Needed: the post that holds a cover plate above the main circuit board of a classroom robot, and also clamps that board to the spacer beneath it. There are four per robot, 40,000 a year.

- Board: 1.6 mm thick, with a 3.2 mm hole.
- Spacer under the board: M3 thread, 5.5 mm deep.
- Cover plate: 3 mm thick, held by an M3 × 8 screw from above.
- The tallest part under the plate is 13 mm above the board.
- That part's wall stands 3.4 mm from the axis of two of the posts, so there is no room for a spanner to swing; the spacer is turned instead.
- A hand on the plate loads each post with 25 N.

One piece does both jobs if it has a stud below and a thread above. The body is 14 mm long, which leaves 1 mm over the tallest part. It is turned from 5 mm hexagon brass, whose corners reach less than 2.9 mm from the axis and so clear the wall at 3.4 mm. The flats let a tool hold it while the spacer is run on.

The M3 stud is 6 mm long. After the 1.6 mm board, 4.4 mm enters the spacer's 5.5 mm thread, so it can't bottom before the board is tight. A relief 1 mm wide and 2.3 mm across lets the shoulder seat flat, and it lies inside the board's thickness.

The screw above reaches 5 mm past the plate, into 6.5 mm of thread in a hole drilled 8.5 mm deep.

CAD program (build123d, mm):

```python
"""Top pillar."""

from math import radians, tan
from build123d import *

TOP_PILLAR_L = 14
PILLAR_AF, PILLAR_CHAMFER = 5, 0.3
M3 = 3
M3_CORE = 2.5
TAP_DEPTH = 6.5
TAP_DRILL_DEPTH = 8.5
STUD_L, STUD_RELIEF_D, STUD_RELIEF_W = 6, 2.3, 1


def hexagon(length):
    """Hexagon bar from z = 0, with its corners turned off at both ends."""
    inner, outer = PILLAR_AF / 2 - 0.1, PILLAR_AF / 2 + 0.5
    rise = (outer - inner) * tan(radians(30))
    with BuildPart(mode=Mode.PRIVATE) as bar:
        with BuildSketch():
            RegularPolygon(PILLAR_AF / 2, 6, major_radius=False)
        extrude(amount=length)
        with BuildSketch(Plane.XZ):
            Polygon((0, 0), (inner, 0), (outer, rise), (outer, length - rise), (inner, length), (0, length), align=None)
        revolve(axis=Axis.Z, mode=Mode.INTERSECT)
    return bar.part


def tapped_hole(thread=TAP_DEPTH, drilled=TAP_DRILL_DEPTH):
    """A countersunk M3 hole down from z = 0, ending in the drill's point."""
    point = M3_CORE / 2 / tan(radians(59))
    with BuildPart(mode=Mode.PRIVATE) as hole:
        with BuildSketch(Plane.XZ):
            Polygon((0, 0), (0, -drilled - point), (M3_CORE / 2, -drilled), (M3_CORE / 2, -thread), (M3 / 2, -thread),
                    (M3 / 2, -0.15), (M3 / 2 + 0.15, 0), align=None)
        revolve(axis=Axis.Z)
    return hole.part


with BuildPart() as pillar:
    add(hexagon(TOP_PILLAR_L))
    with BuildSketch(Plane.XZ):
        Polygon((0, 0), (0, -STUD_L), (M3 / 2 - PILLAR_CHAMFER, -STUD_L), (M3 / 2, PILLAR_CHAMFER - STUD_L),
                (M3 / 2, -STUD_RELIEF_W), (STUD_RELIEF_D / 2, -STUD_RELIEF_W), (STUD_RELIEF_D / 2, 0), align=None)
    revolve(axis=Axis.Z)
    with Locations((0, 0, TOP_PILLAR_L)):
        add(tapped_hole(), mode=Mode.SUBTRACT)

result = pillar.part
```
